The holding brake's coil needs a former that insulates it from the steel round it. Take the steel body's pole face as datum. Behind it lies a ring groove, 16.6 mm inside, 25.6 outside and 13.8 deep, open at the face. On top, a slot 4 mm wide runs through the groove's outer wall, from the face to 10 mm behind it, and lets the wires out. A moving plate closes on that face when the brake opens, so nothing may stand proud of it.

The coil has 1,400 turns of 0.15 mm wire, about 0.17 over its enamel, runs on 24 V and gives off 6 W in a motor whose case reaches 80 °C. It is wound by machine before it goes into the groove. Both wire ends leave on the top side, and the start of the winding must get out without crossing the later layers. We wind 20,000 a year.

Winding room is what the groove is short of, so the walls are thin, about 0.6 mm, in heat-stabilised PA46, which is listed as the nearest material, PA6 V0. The bore is 16.7 mm, the cheeks are 25.4 mm across, and the length of 13.6 mm leaves 0.2 mm below the pole face.

That gives a winding space of 3.75 × 12.4 = 46.5 mm². The wire needs 1,400 × 0.17² = 40 mm².

The two cheeks would trap the spool in a mould that opened along its axis. The mould therefore opens across it, and two slides form the ends and the bore. For release, the cheeks thin from 0.65 mm at the barrel to 0.55 at the rim, and the bore widens by 0.5° toward the rear, where the barrel's wall is down to 0.48 mm. A notch 1.2 mm wide in the front cheek reaches down to the barrel and leads the first turn straight out.

The model, in CadQuery:

```python
"""Brake spool. z = 0 is the front cheek's outer face, 0.2 behind the pole face; z runs rearward, and y points to the top. Its cheeks thin toward their rims, and its bore widens toward the rear, for draft. A notch in the front cheek leads the wire's start out."""

import math
import cadquery as cq

COIL_ID = 16.6
COIL_OD = 25.6
SPOOL_WALL, SPOOL_L, WIRE_NOTCH_W = 0.6, 13.6, 1.2


def tan(angle):
    return math.tan(math.radians(angle))


SPOOL_ID, SPOOL_OD = COIL_ID + 0.1, COIL_OD - 0.2
SPOOL_BARREL_D = SPOOL_ID + 2 * SPOOL_WALL

bore, barrel, rim, thin = SPOOL_ID / 2, SPOOL_BARREL_D / 2, SPOOL_OD / 2, 0.05
spool = (
    cq.Workplane("XZ")
    .polyline([(bore, 0), (rim, 0), (rim, SPOOL_WALL - thin), (barrel, SPOOL_WALL + thin), (barrel, SPOOL_L - SPOOL_WALL - thin),
               (rim, SPOOL_L - SPOOL_WALL + thin), (rim, SPOOL_L), (bore + SPOOL_L * tan(0.5), SPOOL_L)])
    .close()
    .revolve(360, (0, 0, 0), (0, 1, 0))
)
notch = (
    cq.Workplane("XY")
    .box(WIRE_NOTCH_W, rim, 2 * SPOOL_WALL, centered=(True, False, False))
    .translate((0, barrel, 0))
)

result = spool.cut(notch)
```
